The wings of a small drone pull off sideways, and this piece forms the fuselage side of each joint, set in soft foam. Measure aft along the chord line on the joint face, from a point 37 mm behind the wing's leading edge, and depth inward from the face. A 12 mm spar sleeve passes at 26 mm. The wing's 6 mm rear rod enters at 82 mm, 12 mm deep. A 7 × 18 mm power socket at 54 mm must float 0.4 mm each way; its flange, 3.4 mm thick and 2.15 mm deep in, has two 5.2 mm holes 26 mm apart. The wing's spring arm, 7 mm wide and 2.4 mm thick with its front face at 4 mm, has a 1.4 mm forward barb 16 mm in, hooked by 8°, that needs a catch. Plugging pushes inward with 50 N, and a one-legged landing presses the rod up or down with about 350 N. The wing is 23 mm thick here. We need 3,000 a year.

Four neighbours must agree at one face, so one PC-ABS moulding holds them all. A 2 mm plate is bored 12.1 mm for the sleeve, which locates it.

The rod's seat is a slot, 7.1 × 6.3 mm behind its lead-in and 9 mm deep. It is free along the chord, where the spar already sets the position, and close across it, where twist is carried. A plain plate's strips beside the socket, 2 to 3 mm wide, cannot pass 350 N on to the sleeve, so the foam must share it. Behind the socket, plate and seat alone would press on only 120 mm² of foam, which at about 0.25 N/mm² bears 30 N, and glue won't make up the other 320 N. So two shelves, 40 mm deep, about 2 mm thick at the plate and tied together by ribs, pass above and below the socket and its leads. They run from a collar, as deep and glued to the sleeve, back to 110 mm, hold the seat between them and are glued to the foam. The rod turns them about the sleeve with 350 × 56 = 19,600 N mm, and the foam's pressure, which grows with the distance from the sleeve, peaks at 3 × 19,600 / (40 × 84²) = 0.21 N/mm² if it is even over the shelves' depth. But the rod presses about 5 mm from the joint, not at their middle, 20 mm in, so it also tips them with 350 × 15 = 5,250 N mm. The collar has to hold that on the sleeve: left to the foam, it would add 6 × 5,250 / (84 × 40²) = 0.23 N/mm² at the joint, and 0.44 N/mm² in all is too much. Even 0.21 N/mm² is close to the foam's limit, and at the joint the foam outside the shelves is only about 3 mm thick and could bend away. So a glued root needs testing with 350 N on the rod, up and down, before the rib's mould is cut.

The foam's designer is asked for pockets to match in both halves, 40 mm deep and from 18 to 110 mm, with 6 mm of foam left between them and the hull's hollows. The shelves add about 19 g to each rib, which the aircraft's balance must allow for.

Two 4.4 mm posts pass through the socket's flange and give the 0.4 mm float. They stand 5.7 mm from the joint face, which leaves the flange 0.3 mm of end play under the screw heads. These must be 7 mm washer heads, since a plain 4.2 mm head would slip through the flange's 5.2 mm holes. So the rib takes the plugging force.

The arm runs in a tunnel whose end leans 8° to match the barb, so a pull draws it deeper. The core forms the tunnel and slot in a straight draw, with 0.6° of draft.

The model, in CadQuery:

```python
"""Fuselage rib. It lies in the fuselage's root, z inboard; the latch's barb hooks behind its tunnel, the rear rod bears in its slot between two shelves that spread its load over the foam, and the root socket floats on its two posts."""

import math
import cadquery as cq

BOND = 0.05  # a glue line
PILOT_D = 1.75  # the hole for a 2.2 mm thread-forming screw
SPAR_Y = 26
ROD_Y = 82
ROD_D = 6
ROD_SEAT = 9
SLEEVE_D = 12
PLUG_Y = 54
RIB_T, RIB_OUTLINE = 2, [(-8, 6), (SPAR_Y, 8), (90, 4.6)]  # y, half height
SHELF_L, SHELF_OUTLINE = 40, [(18, 5), (22, 8.3), (72, 6.7), (110, 2.6)]  # the shelves' depth from the joint face; y, half height over both and their collar
SHELF_ROOMS = [(RIB_T, (34, 5.9), (72.2, 4.55)), (RIB_T, (74, 4.4), (76.6, 4.1)), (ROD_SEAT, (78.3, 4), (85.7, 3.4)), (RIB_T, (88, 3), (96.2, 2.2)), (RIB_T, (98, 2), (107.5, 1.2))]  # between the shelves, with ribs left between them: floor, then y and half height at each end; the first is for socket and leads, the third for the rod's end
ROOT_PLUG, ROOT_FLANGE, ROOT_FLOAT = (9, 18, 7), (3.4, 8.4), 0.4  # length, width, height; thickness and height of the socket's flange; it floats so far each way in its rib
ROOT_POST_PITCH, ROOT_POST_D, ROOT_END_PLAY = 26, 4.4, 0.3  # two posts of the rib pass through the flange, and the screws on them take the plugging force
ROOT_POST_TOP = RIB_T + ROOT_FLANGE[0] + ROOT_END_PLAY
ROOT_POSTS = [(0, PLUG_Y + way * ROOT_POST_PITCH / 2) for way in (-1, 1)]
LATCH_Y = 4
LATCH_T = 2.4
LATCH_W = 7
LATCH_REACH = 16
LATCH_PLAY = 0.2
BARB = 1.4
BARB_HOOK = 8


def tan(degrees):
    return math.tan(math.radians(degrees))


def peg(at, length, d, angle):
    """A round pin, boss or hole up from a point; it narrows by its draft angle as it goes."""
    return cq.Solid.makeCone(d / 2, d / 2 - length * tan(angle), length, cq.Vector(*at), cq.Vector(0, 0, 1))


def plan(outline, radius):
    """A plan view that is symmetric about x = 0, with round corners; the outline gives y and half height."""
    points = [(half, y) for y, half in outline] + [(-half, y) for y, half in reversed(outline)]
    return cq.Sketch().polygon(points + points[:1]).vertices().fillet(radius)


def drafted(outline, z0, z1, angle=0.0):
    """An outline at z0 extruded up to z1; it narrows by its draft angle as it goes."""
    return cq.Workplane("XY", origin=(0, 0, z0)).placeSketch(outline).extrude(z1 - z0, taper=angle)


def latch_tunnel(grow=0.0):
    """The latch's way through the fuselage rib, with room behind the arm for it to bend."""
    length = LATCH_T + BARB + 1.1
    return (
        cq.Sketch()
        .push([(0, LATCH_Y - LATCH_PLAY - 0.17 + length / 2)])
        .rect(LATCH_W + 0.8 + 2 * grow, length + 2 * grow)
    )


def past_catch():
    """All that lies beyond the tunnel's end, which leans as the barb does."""
    return (
        cq.Workplane("XY")
        .box(40, 40, 10, centered=(True, True, False))
        .rotate((0, 0, 0), (1, 0, 0), BARB_HOOK)
        .translate((0, LATCH_Y, LATCH_REACH - LATCH_PLAY))
    )


rib = (
    drafted(plan(RIB_OUTLINE, 3), 0, RIB_T)
    .union(drafted(latch_tunnel(1.7), RIB_T, LATCH_REACH + 2, 0.6).cut(past_catch()))
    .cut(drafted(latch_tunnel(), 0, LATCH_REACH + 2, 0.6))
    .union(drafted(plan(SHELF_OUTLINE, 2), 0, SHELF_L, 0.5))
)
for floor, *ends in SHELF_ROOMS:
    rib = rib.cut(drafted(plan(ends, 1), floor, SHELF_L + 1, -0.5))

rod_slot = (
    cq.Workplane("XY", origin=(0, ROD_Y, 0))
    .slot2D(ROD_D + 1.1, ROD_D + 0.3, 90)
    .extrude(ROD_SEAT, taper=0.6)
)
sleeve_hole = cq.Workplane("XY", origin=(0, SPAR_Y, 0)).circle(SLEEVE_D / 2 + BOND).extrude(RIB_T)
plug_hole = (
    cq.Workplane("XY", origin=(0, PLUG_Y, 0))
    .rect(ROOT_PLUG[2] + 2 * ROOT_FLOAT, ROOT_PLUG[1] + 2 * ROOT_FLOAT)
    .extrude(RIB_T)
)
rib = (
    rib.cut(rod_slot)
    .cut(sleeve_hole)
    .cut(plug_hole)
    .cut(peg((0, SPAR_Y, RIB_T), SHELF_L, SLEEVE_D + 2 * BOND, -0.25))  # the collar's bore; the plate locates the sleeve, and glue fills the draft
    .cut(peg((0, ROD_Y, 0), 1, ROD_D + 1.9, 45))
)
for at in ROOT_POSTS:
    rib = rib.union(cq.Workplane(obj=peg((*at, RIB_T), ROOT_POST_TOP - RIB_T, ROOT_POST_D, 0.6)))
rib = rib.cut(cq.Workplane("XY").pushPoints(ROOT_POSTS).circle(PILOT_D / 2).extrude(ROOT_POST_TOP))

result = rib
```
